- Front body of a driverless truck. It hides battery and drive, and comes off forward for service.
- Datum: floor, truck's middle, front of the steel skirt; y rearward.
- Skirt below: top at z = 175, front corners of radius 130, half-width 400 at y = 335, narrowing 2.5° forward.
- Steel frame behind: front at y = 335, top at z = 635, corners chamfered 38.
- Four M6 threads in the sides, at y = 320.5, z = 210 and 470.
- Battery's upper corner inside: x = -362, y = 129, z = 565; its upright edge is rounded 8.
- Openings for: a scanner with bracket, 68 wide, z from 212 to 285; an upright light, 21 x 220, at z = 418; two curved lights, 13 wide, on the shoulders, radius 122 about x = ±226, y = 194; a deck tongue, 120 wide, from y = 165 back.
- Steel frames under the top take people's weight.
- 200 a year, little tooling money.

A shell some 800 wide at 200 a year doesn't pay for an injection mould. One male tool and vacuum forming do, so the cover is drawn from 8 mm ABS sheet and ends up about 4.4 thick.

The tool is stripped along the truck, which sets the draft: the sides follow the skirt's 2.5° and the top falls 1.5° to the front. Side panels, two scoops in the face and a band at the rear break up the large flat areas and stiffen them. Their flanks slope, so that they release too.

The outer face lies 1.5 mm inside the steelwork's, which hides small mismatches, and the edges stop 1 mm short of skirt and frame. The shoulders lean back from a crease at z = 574, 9 mm above the battery's corner. Their blend of 45 mm starts some 7 mm below that corner, but leaves over 2 mm to the battery. A crease at z = 566 would leave only about 0.1 mm, less than a formed shell of this size varies, so the cover might rub there or not seat. The higher crease lifts the shoulders by some 4 mm at the curved lights; their designer is asked to let lenses and carriers follow.

A router cuts the openings afterwards, for example 78 x 86 round the scanner. The screw holes are 8 mm, to take steel sleeves, so that tightened screws don't crush the plastic.

CAD program (build123d, mm):

```python
"""Cover."""

import functools
import math
from build123d import *

X, Y, Z = (1, 0, 0), (0, 1, 0), (0, 0, 1)
SIDES = (1, -1)
CUT = Mode.SUBTRACT


def polar(radius, angle, centre=(0, 0)):
    return centre[0] + radius * math.cos(math.radians(angle)), centre[1] + radius * math.sin(math.radians(angle))


def pair(half, middle=0):
    return middle + half, middle - half


WIDTH = 848
BUMPER_DEPTH = 24
HALF = WIDTH / 2 - BUMPER_DEPTH
SKIN_T = 6
CORNER_R = 130
TAPER = 2.5
HOOP_Y = 335
DECK_Z = 635
HOOP_CHAMFER = 38
SLANT = math.tan(math.radians(TAPER))
CORNER_X = HALF - (HOOP_Y - CORNER_R) * SLANT - CORNER_R / math.cos(math.radians(TAPER))
CONSOLE_HALF, CONSOLE_Y, CONSOLE_R = 60, 165, 18
COVER_STEP, COVER_T, COVER_BOTTOM, COVER_REAR = 1.5, 4.4, 176, 334
COVER_ROWS = [(130, CORNER_X - 2, CORNER_R, CORNER_R), (189, CORNER_X - 2, CORNER_R, CORNER_R), (208, 256, 135, 122), (234, 254, 136, 133), (574, 232, 162, 141), (643, 220, 226, 106)]  # the crease at 574 keeps the shoulders' blend off the battery
COVER_BLENDS, COVER_EDGE, COVER_FALL = (14, 8, 16, 45), 18, 1.5
RAMP, BAND_Y, BAND_R = 2, 308, 45
SIDE_PANEL = [(165, 100), (500, 100), (500, 530), (309, 530), (272, 318), (238, 287), (165, 270)]
SCOOP, SCOOP_FOOT, SCOOP_LEAN = [(54, -25), (240, -25), (142, 227), (83, 227)], (6, 295), 0.1
NOSE_WINDOW, STRIP_SLOT = (249, 78, 86), (418, 22, 222)  # middle z, width, height
LIGHT_CENTRE, LIGHT_R, LIGHT_ARC, LIGHT_W, LIGHT_Z = (226, 194), 122, (-78, 76), 14, 575
POST_Y = 320.5
COVER_SCREW_Z = (210, 470)


def place(point, way=Z, x_dir=None):
    """A frame at point whose z axis runs along way."""
    return Plane(point, x_dir=x_dir, z_dir=way).location


def outline(*corners):
    """A polygon; a third number rounds that corner."""
    points = [c[:2] for c in corners]
    if sum(a[0] * b[1] - a[1] * b[0] for a, b in zip(points, points[1:] + points[:1])) < 0:
        points.reverse()
    with BuildSketch() as sketch:
        Polygon(*points, align=None)
        for x, y, radius in (c for c in corners if len(c) == 3 and c[2]):
            fillet(sketch.vertices().sort_by_distance((x, y, 0))[0], radius)
    return sketch.sketch


def shifted(points, by, closed=False):
    """A chain of points moved square to its right by that much."""
    ways = [(Vector(b) - Vector(a)).normalized() for a, b in zip(points, points[1:] + points[:1] * closed)]
    meeting = zip(ways[-1:] + ways, ways) if closed else zip(ways[:1] + ways, ways + ways[-1:])
    return [(p[0] + by * (a.Y + b.Y) / (1 + a.dot(b)), p[1] - by * (a.X + b.X) / (1 + a.dot(b))) for p, (a, b) in zip(points, meeting)]


def block(xs, ys, zs, mode=Mode.ADD, radius=0):
    """A box between those limits; radius rounds its upright edges."""
    size = [max(v) - min(v) for v in (xs, ys, zs)]
    box = Solid.make_box(*size, Plane((min(xs), min(ys), min(zs))))
    add(box.fillet(radius, box.edges().filter_by(Axis.Z)) if radius else box, mode=mode)


def side_x(y):
    """The skirt's outer face, which tapers toward the front."""
    return HALF - (HOOP_Y - y) * SLANT


def arch_corners(inset, bottom):
    """The hoop's outer corners, seen from the front."""
    half, top, chamfer = HALF - inset, DECK_Z - inset, HOOP_CHAMFER - inset * (2 - math.sqrt(2))
    return [(-half, bottom), (-half, top - chamfer), (chamfer - half, top), (half - chamfer, top), (half, top - chamfer), (half, bottom)]


COVER_RUN_OUT = 400


def plan(z, x, y, radius):
    corner = polar(radius, -TAPER, (x, y))
    end = (corner[0] + (COVER_RUN_OUT - corner[1]) * SLANT, COVER_RUN_OUT)
    with BuildSketch(Plane.XY.offset(z)) as sketch:
        with BuildLine():
            mirror([RadiusArc((x, y - radius), corner, -radius), Line(corner, end)], Plane.YZ)
            Line((-x, y - radius), (x, y - radius))
            Line(end, (-end[0], end[1]))
        make_face()
    return sketch.sketch.face()


def rows_within(t):
    """The cover's rows, moved inward square to its surface."""
    reach = lambda row, a: row[1] * math.cos(a) - row[2] * math.sin(a) + row[3]
    spans = [[((reach(q, a) - reach(p, a)) / (q[0] - p[0]), reach(p, a), p[0]) for a in (0, math.pi / 4, math.pi / 2)] for p, q in zip(COVER_ROWS, COVER_ROWS[1:])]
    out_at = lambda span, z: span[1] + span[0] * (z - span[2]) - t * math.hypot(1, span[0])
    rows = []
    for k, (z, *_) in enumerate(COVER_ROWS):
        near = spans[max(k - 1, 0):k + 1]
        if len(near) == 2:
            z += sum((out_at(above, z) - out_at(below, z)) / (below[0] - above[0]) * weight for below, above, weight in zip(*near, (0.4, 0.6, 0)))
        side, corner, front = (sum(out_at(span[i], z) for span in near) / len(near) for i in range(3))
        radius = (side + front - math.sqrt(2) * corner) / (2 - math.sqrt(2))
        rows.append((z, side - radius, radius - front, radius))
    return rows


@functools.cache
def cover_hull(t):
    """Lip, groove, leaning face, shoulder and top."""
    rows = rows_within(t)
    with BuildPart() as part:
        loft([plan(*row) for row in rows], ruled=True)
        split(bisect_by=Plane((0, BAND_Y, DECK_Z - 1.5), z_dir=(0, *polar(1, 90 + COVER_FALL))).offset(-t), keep=Keep.BOTTOM)
        fillet([e for e in part.faces().sort_by(Axis.Z)[-1].edges() if e.center().Y < COVER_RUN_OUT - 1], COVER_EDGE - t)
        for (z, *_), blend, hollow in zip(rows[1:], COVER_BLENDS, (False, True, False, False)):
            crease = [e for e in part.edges() if all(abs(p.Z - z) < 0.001 for p in (e @ 0, e @ 0.5, e @ 1)) and e.center().Y < COVER_RUN_OUT - 1]
            fillet(crease, blend + t if hollow else blend - t)
    return part.part


@functools.cache
def cover_body(t):
    """The hull with its rear band, side panels and the two scoops of the face."""
    creep, bottom, dive, fall = t * (math.hypot(1, RAMP) - RAMP), COVER_ROWS[0][0], 36, math.tan(math.radians(COVER_FALL))

    def band(y, inset):
        first, *top, last = arch_corners(inset, bottom)
        return Plane.XZ.offset(-y) * outline(first, *((*c, BAND_R - inset) for c in top), last).face()

    scoop_floor = Plane((0, *SCOOP_FOOT), x_dir=X, z_dir=(0, -1, SCOOP_LEAN))
    scoop = Solid.make_loft([scoop_floor.offset(h - t) * Wire.make_polygon(shifted(SCOOP, creep + h * RAMP, True)) for h in (0, 20)], ruled=True)
    panel = Solid.make_loft([Plane.YZ.offset(HALF - t - d) * Wire.make_polygon(shifted(SIDE_PANEL, d * RAMP - creep, True)) for d in (-1, 27)], ruled=True)
    start = t + (COVER_REAR - BAND_Y) * fall
    with BuildPart() as part:
        add(cover_hull(t))
        loft([band(BAND_Y + creep - dive * RAMP, start + dive), band(BAND_Y + creep, start), band(COVER_RUN_OUT, t - (COVER_RUN_OUT - COVER_REAR) * fall)], ruled=True)
        add([panel, panel.mirror(Plane.YZ)])
        with BuildSketch(Plane.XY.offset(bottom + 10)):
            front, rear = -20, COVER_RUN_OUT - 10
            across = lambda y: side_x(y) - t / math.cos(math.radians(TAPER))
            add(outline((across(front), front), (across(rear), rear), (-across(rear), rear), (-across(front), front)))
        extrude(amount=DECK_Z, mode=Mode.INTERSECT)
        add([scoop, scoop.mirror(Plane.YZ)], mode=CUT)
    return part.part


def light_track(width):
    """The right shoulder light, seen from above."""
    with BuildSketch() as sketch:
        SlotArc(Edge.make_circle(LIGHT_R, Plane((*LIGHT_CENTRE, 0)), LIGHT_ARC[0], sum(LIGHT_ARC)), width)
    return sketch.sketch


def cover_openings():
    """What the router takes out: from the front (in x, z), and from above (in x, y)."""
    with BuildSketch() as front:
        with Locations((0, NOSE_WINDOW[0])):
            RectangleRounded(*NOSE_WINDOW[1:], 10)
        with Locations((0, STRIP_SLOT[0])):
            SlotOverall(STRIP_SLOT[2], STRIP_SLOT[1], rotation=90)
    with BuildSketch() as above:
        add(light_track(LIGHT_W))
        mirror(about=Plane.YZ)
        with Locations((0, CONSOLE_Y - 2)):
            RectangleRounded(2 * CONSOLE_HALF + 4, 200, CONSOLE_R + 2, align=(Align.CENTER, Align.MIN))
    return front.sketch, above.sketch


COVER_SLEEVE = 4.7
POST_WAYS = [(s * math.cos(math.radians(TAPER)), -math.sin(math.radians(TAPER)), 0) for s in SIDES]
COVER_SCREW_PLACES = [place((s * side_x(POST_Y), POST_Y, z), way) * Pos(0, 0, COVER_SLEEVE - SKIN_T) for s, way in zip(SIDES, POST_WAYS) for z in COVER_SCREW_Z]


@functools.cache
def make_cover():
    front, above = cover_openings()
    with BuildPart() as part:
        add(cover_body(COVER_STEP))
        add(cover_body(COVER_STEP + COVER_T), mode=CUT)
        block(pair(WIDTH / 2), (-10, COVER_REAR), (COVER_BOTTOM, DECK_Z + 10), Mode.INTERSECT)
        extrude(Plane.XZ * front, amount=50, dir=Y, mode=CUT)
        extrude(Plane.XY.offset(LIGHT_Z) * above, amount=70, dir=Z, mode=CUT)
        with Locations(*COVER_SCREW_PLACES):
            Hole(8 / 2, 2 * COVER_T)
    return part.part


result = make_cover()
```
